This pinion drives a steering servo's output wheel. Its shaft also serves as the axle of a faster gear. Datum: upper face of the lower bush, z up.
- Bushes: bore 1.5 mm, 1.5 mm deep, below z = 0 and above z = 8.8.
- The free-running bronze gear, bore 1.5 mm, fills z = 0.05 to 2.8; its upper mouth has a 0.2 mm chamfer.
- Output wheel: 42 hardened teeth, module 0.3, 20°, shift −0.4, centre distance 8.34 mm, from z = 3.05 to 6.1. Reduction about 3.2 : 1.
- Driven through a steel wheel, bore 3.0 mm, 2.25 mm wide, that sits from z = 6.35 to 8.6.
- At stall: 0.15 N·m, 42 N in the lower bush and 62 N in the upper. 300 rpm, greased.
- 20,000 a year.

The lower journal decides this part. It has to reach through the free gear before it finds its bush, so 42 N acts 3.5 mm from its root. On a 1.485 mm journal that is 42 × 3.5 / 0.32, about 460 MPa. Hence case-hardened 16MnCr5, one piece from end to end, and a ground root radius of 0.2 mm, which the bronze gear's chamfer clears.

Thirteen teeth give 3.23 : 1. A profile shift of +0.7 thickens their roots and suits the 8.34 mm centres. They are 3.4 mm long, a little more than the output wheel is wide.

Above them, the driving wheel is pressed onto a ground seat of 3.015 mm, up to the tooth ends. The seat runs 0.1 mm past the wheel, so the shaft's own shoulder rubs on the upper bush and the wheel does not. Below, a 2.5 mm collar, 0.1 mm high, keeps the teeth off the free gear. The whole shaft is 11.45 mm long.

The part in build123d (millimetres):

```python
"""Third pinion."""

from collections import namedtuple
from math import acos, cos, pi, radians, sin, tan
from build123d import *

DECK_Z = 15.4
Gear = namedtuple("Gear", "teeth shift topping thinning")  # profile shift and topping in modules, thinning in mm off each tooth
MODULE = 0.3
PINIONS = [Gear(8, 0.5, 0.12, 0.015), Gear(10, 0.5, 0.05, 0.015), Gear(8, 0.56, 0.14, 0.008), Gear(13, 0.7, 0.05, 0.006)]
WHEEL_W = [1, 1.2, 2.25]
PINION_L = [1.7, 2.5, 3.4]
WHEEL_BORE = [2.5, 2, 3]  # each wheel is pressed onto a round seat of its pinion, up to the ends of the teeth
MIDDLE_THRUST_D = 2.5
THRUST_L = 0.1
MIDDLE_BORE = 1.5
JOURNAL_PLAY = 0.015  # ground journals in sized bores
MIDDLE_JOURNAL = MIDDLE_BORE - JOURNAL_PLAY
END_PLAY = 0.2  # along each axis in all
PRESS = 0.015
REAMED_PRESS = 0.02  # the second wheel's bore is only reamed
SEAT_D = [bore + grip for bore, grip in zip(WHEEL_BORE, (2 * PRESS, REAMED_PRESS, PRESS))]  # the first seat is turned, the others are ground
BUSH_L = 1.5
SMALL_LEAD_IN = 0.15
JOURNAL_ROOT_R = 0.2
FIRST_Z = DECK_Z + BUSH_L + END_PLAY / 4
FIRST_SEAT_L = WHEEL_W[0] + THRUST_L / 2
THIRD_Z = FIRST_Z + FIRST_SEAT_L + PINION_L[0] + END_PLAY / 4 + THRUST_L


def polar(radius, angle):
    return radius * cos(angle), radius * sin(angle)


def tip_d(gear):
    return MODULE * (gear.teeth + 2 + 2 * gear.shift - 2 * gear.topping)


def toothed(gear):
    """Involute teeth of 20 degrees, the first on +x."""
    teeth, pressure, pitch = gear.teeth, radians(20), MODULE * gear.teeth / 2
    base, root, tip = pitch * cos(pressure), pitch + MODULE * (gear.shift - 1.25), tip_d(gear) / 2
    thickness, foot = MODULE * (pi / 2 + 2 * gear.shift * tan(pressure)) - gear.thinning, max(base, root)

    def flank(radius, middle, side):
        roll = acos(min(base / radius, 1))
        return polar(radius, middle + side * (thickness / (2 * pitch) + tan(pressure) - pressure - tan(roll) + roll))

    with BuildSketch() as outline:
        with BuildLine():
            for k in range(teeth):
                middle, following = 2 * pi * k / teeth, 2 * pi * (k + 1) / teeth
                for side in (-1, 1):
                    ThreePointArc(*[flank(radius, middle, side) for radius in (foot, (foot + tip) / 2, tip)])
                    if root < foot:
                        Line(flank(root, middle, side), flank(foot, middle, side))
                RadiusArc(flank(tip, middle, -1), flank(tip, middle, 1), -tip)
                RadiusArc(flank(root, middle, 1), flank(root, following, -1), -root)
        make_face()
    return outline.sketch


def turned(points):
    """The section of a round piece, from (radius, height) corners."""
    with BuildSketch(Plane.XZ) as section:
        with BuildLine():
            Polyline(*points, close=True)
        make_face()
    return section.sketch


def shaft_side(steps):
    """The (radius, height) corners of a stepped shaft; a step is (diameter, from, to, lead-in below, lead-in above)."""
    corners = []
    for d, start, end, below, above in steps:
        corners += [(d / 2 - below, start), (d / 2, start + below)] if below else [(d / 2, start)]
        corners += [(d / 2, end - above), (d / 2 - above, end)] if above else [(d / 2, end)]
    return corners


def shaft_section(steps):
    side = shaft_side(steps)
    return turned([(0, side[0][1]), *side, (0, side[-1][1])])


def pinion_shaft(gear, below, above):
    """A pinion cut on its shaft, with the steps below and above it; z = 0 is the lower end of its teeth."""
    with BuildPart() as pinion:
        extrude(toothed(PINIONS[gear + 1]), PINION_L[gear])
        for steps in (below, above):
            revolve(shaft_section(steps), Axis.Z)
    return pinion.part


THIRD_SHOULDER = PINION_L[2] + WHEEL_W[2] + THRUST_L
JOURNAL_L = BUSH_L - END_PLAY / 4
THIRD_SHAFT = ([(MIDDLE_JOURNAL, DECK_Z + END_PLAY - THIRD_Z, -THRUST_L, SMALL_LEAD_IN, 0), (MIDDLE_THRUST_D, -THRUST_L, 0, 0, 0)],
               [(SEAT_D[2], PINION_L[2], THIRD_SHOULDER, 0, SMALL_LEAD_IN), (MIDDLE_JOURNAL, THIRD_SHOULDER, THIRD_SHOULDER + JOURNAL_L, 0, SMALL_LEAD_IN)])

with BuildPart() as pinion:
    add(pinion_shaft(2, *THIRD_SHAFT))
    # The long journal bends at its root
    fillet(pinion.edges().filter_by(GeomType.CIRCLE).filter_by_position(Axis.Z, -1.1 * THRUST_L, -0.9 * THRUST_L).sort_by(SortBy.RADIUS)[0], JOURNAL_ROOT_R)

result = pinion.part
```
